Cover for the left side of a robot's forearm, just beyond the elbow. It hides the fork and a drive, and users push on it when they lead the arm.

Origin on the elbow axis; z along the forearm, +x the folding side, y outward from the middle plane.
- Fork cheek: face at y 36.5, with a rubber sleeve on the axis, 2.8 mm bore, 3.5 long.
- Drive seat: face at y 27.5, with an M2.5 thread at x 0, z 61.
- Right-hand cover: meets this one at y 0 with a lip 1 mm thick and 1.4 deep.
- Adhesive disc on the axis, 33 × 0.6 mm.
- Bright ring, glued to the top edge at z 97.8; outline x −33.5 to 35, half width 35.
- Upper arm's cover: 75 mm wide, passes between the two sides, and at full travel reaches z 43 at the front and z 15 at the back.

Stay within 52 mm of the middle plane. 1,000 a year; moulds must open straight.

At 1,000 a year a mould pays better than printing, so this is an ABS half shell of 2.1 mm wall that draws along y. On the elbow axis it swells into a round boss of 33 mm radius with its face at y 45, which clears the cheek. A 33.4 mm recess, 0.6 deep, takes the disc flush.

The upper arm's cover reaches 37.5 mm from the middle, so the window stops at y 38. It opens to about z 50 at the front and 28 at the back, past what the swing needs. Its edges lean 3°, so the mould halves can shut on each other without a slide.

One screw in a recessed well holds the shell at z 61. A gusseted peg of 2.9 mm sits in the sleeve on the axis, so no second screw shows. Along the seam a tongue, 1.2 mm long, lies behind the other half's lip and backs it when someone pushes on that half. It doesn't work the other way: a push on this half's own edge moves the tongue off the lip and opens a step. Before the moulds are made, the right-hand cover needs three tabs inside the seams: one at z 70 at the front, and two at z 70 and z 50 at the back, where the seam runs down to z 30. Each is 8 mm wide and 1.5 thick, and reaches 3 mm past y 0 close behind this wall.

The model, in CadQuery:

```python
"""Root shell left."""

import math
import cadquery as cq

CLEARANCE = {2: 2.4, 2.5: 2.9, 3: 3.4, 4: 4.5, 5: 5.5}

WALL, SEAM, DRAFT, EDGE_DRAFT = 1.8, 0.1, 0.02, 0.6  # draft as a slope, on edges in degrees
SHUT_DRAFT = 3  # degrees: edges at which the mould's halves shut on each other lean this far
LAP_WALL, LAP, LIP, LAP_PLAY = 2.1, 1.2, 1, 0.08  # from the elbow up, each left half has a tongue that lies behind a lip of the right one
WELL_D, WELL_FLOOR = 5.2, 1.8  # recess for a cover screw
CAP_D = 33
CAP_T = 0.6
ROOT_ROWS = [(5, 28, -26, 41.8, 4.5, 6), (21, 26, -26, 41.8, 4.5, 7), (37, 24.2, -26.5, 41.6, 5, 10), (53, 26, -28, 40.6, 8, 15), (69, 30.4, -30, 38.4, 14, 20), (85, 33.2, -32, 36.4, 18.5, 22), (101, 35, -33.5, 35, 21, 23)]
ROOT_TOP = 97.8
ROOT_DISC = 33
ROOT_FACE = 45
ROOT_WINDOW = 38
ROOT_OPENING = (30.2, 52.2, -2.2)  # the window between the elbow discs: z at the back, z at the front, and x of the step between them
ROOT_SCREWS = [(0, 61, 27.5)]
SMALL_GROMMET = (2.8, 3.6, 3.5)  # bore, outside, length
PEG_D = 3
ROOT_PEG = (0, 0, 36.5)


def rounded(points, radii):
    """A closed wire through flat points, each corner with its radius."""
    ends = []
    for k, (p, r) in enumerate(zip(points, radii)):
        if not r:
            ends.append((p,))
            continue
        a, b = (points[k - 1] - p).normalized(), (points[(k + 1) % len(points)] - p).normalized()
        half = a.getAngle(b) / 2
        ends.append((p + a * (r / math.tan(half)), p + (a + b).normalized() * (r / math.sin(half) - r), p + b * (r / math.tan(half))))
    edges = []
    for here, there in zip(ends, ends[1:] + ends[:1]):
        if len(here) == 3:
            edges.append(cq.Edge.makeThreePointArc(*here))
        if (there[0] - here[-1]).Length > 1e-6:
            edges.append(cq.Edge.makeLine(here[-1], there[0]))
    return cq.Wire.assembleEdges(edges)


def inset(points, depth):
    """An open run of points from the front to the back, moved inward; its ends pass the parting."""
    lines = []
    for a, b in zip(points, points[1:]):
        u = (b - a).normalized()
        lines.append((a + cq.Vector(-u.y, u.x, 0) * depth, u))
    inner = [p + u * ((q - p).cross(v).z / u.cross(v).z) for (p, u), (q, v) in zip(lines, lines[1:])]
    foot = lambda p, u: p + u * ((-2 - abs(depth) / 2 - p.y) / u.y)
    return [foot(*lines[0]), *inner, foot(*lines[-1])]


def oval(row, depth):
    z, front, back, width, front_r, back_r = row
    run = [(front, 0), (front - DRAFT * width, width), (back + DRAFT * width, width), (back, 0)]
    points = inset([cq.Vector(x, y, 0) for x, y in run], depth)
    return rounded([cq.Vector(p.x, p.y, z) for p in points], [0, front_r - depth, back_r - depth, 0])


def root_body(depth):
    r, top = ROOT_DISC - depth, ROOT_FACE - depth
    profile = rounded(
        [cq.Vector(x, y, 0) for x, y in [(0, -1.5), (r + 0.7, -1.5), (r, top - 3 + depth / 2), (r - 6 + depth / 2, top), (0, top)]],
        [0, 0, 4 - depth, 8 - depth, 0],
    )
    boss = (
        cq.Workplane("XY")
        .add(profile)
        .toPending()
        .revolve(360, (0, 0, 0), (0, 1, 0))
        .rotate((0, 0, 0), (0, 1, 0), 90)
    )
    flowing = cq.Solid.makeLoft([oval(row, depth) for row in ROOT_ROWS])
    return cq.Workplane(obj=flowing).union(boss)


def post(x, z, y0, y1, d, taper=DRAFT):
    """A round post along y that widens from d at y0."""
    return cq.Workplane(obj=cq.Solid.makeCone(d / 2, d / 2 + taper * (y1 - y0), y1 - y0, cq.Vector(x, y0, z), cq.Vector(0, 1, 0)))


def drafted(x0, x1, z0, z1, y0, y1, angle=EDGE_DRAFT):
    """A prism along y that narrows by the draft of the covers' edges."""
    return (
        cq.Workplane("ZX", origin=((x0 + x1) / 2, y0, (z0 + z1) / 2))
        .rect(z1 - z0, x1 - x0)
        .extrude(y1 - y0, taper=angle)
    )


def below_y(y):
    return cq.Workplane("XY").box(120, y + 5, 320, centered=False).translate((-60, -5, -200))


def peg(x, z, seat):
    """A peg with four gussets, which stand on the frame."""
    result = post(x, z, seat - SMALL_GROMMET[2] + 0.3, 50, PEG_D - 0.1, 0.6 * DRAFT)
    plane = cq.Workplane("ZX", origin=(x, seat, z))
    along_x = plane.rect(1.2, 6).workplane(offset=30).rect(1.8, 15).loft(ruled=True)
    plane = cq.Workplane("ZX", origin=(x, seat, z))
    along_z = plane.rect(6, 1.2).workplane(offset=30).rect(15, 1.8).loft(ruled=True)
    return result.union(along_x).union(along_z)


def screw_wells(part, body, screws):
    for x, z, seat in screws:
        part = part.union(post(x, z, seat, 50, WELL_D + 2.6).intersect(body))
        part = part.cut(post(x, z, seat + WELL_FLOOR, 50, WELL_D)).cut(post(x, z, seat - 1, seat + 3, CLEARANCE[2.5]))
        lies = lambda edge, r0, r1, y0, y1: all(r0 < math.hypot(p.x - x, p.z - z) < r1 and y0 < p.y < y1 for p in edge.positions([0, 0.3, 0.6, 1]))
        part = part.edges().filter(lambda e: lies(e, WELL_D / 2 + 1, WELL_D / 2 + 2.2, seat + 0.5, 50)).fillet(WALL / 3)
        part = part.edges().filter(lambda e: lies(e, WELL_D / 2 - 0.1, WELL_D / 2 + 0.1, seat + WELL_FLOOR - 0.1, seat + WELL_FLOOR + 0.1)).fillet(0.3)
    return part


# half shell with the tongue
part = (
    root_body(0)
    .cut(root_body(LAP_WALL))
    .intersect(drafted(-60, 60, -40, ROOT_TOP, -LAP, 50))
    .cut(below_y(SEAM).cut(root_body(LIP + LAP_PLAY).mirror("XZ")))
)

# window, with its step
back, front, step = ROOT_OPENING
part = part.cut(drafted(-60, 60, -60, back, -5, ROOT_WINDOW, SHUT_DRAFT))
part = part.cut(drafted(step, 60, -60, front, -5, ROOT_WINDOW, SHUT_DRAFT))

# peg, and the recess for the cap with the wall behind it
middle = root_body(WALL / 2)
part = part.union(post(0, 0, ROOT_FACE - CAP_T - WALL, ROOT_FACE - WALL / 2, CAP_D + 1, 1))
part = part.union(peg(*ROOT_PEG).intersect(middle))
part = part.cut(cq.Workplane("ZX", origin=(0, ROOT_FACE - CAP_T, 0)).circle((CAP_D + 0.4) / 2).extrude(CAP_T + 1))

result = screw_wells(part, middle, ROOT_SCREWS)
```
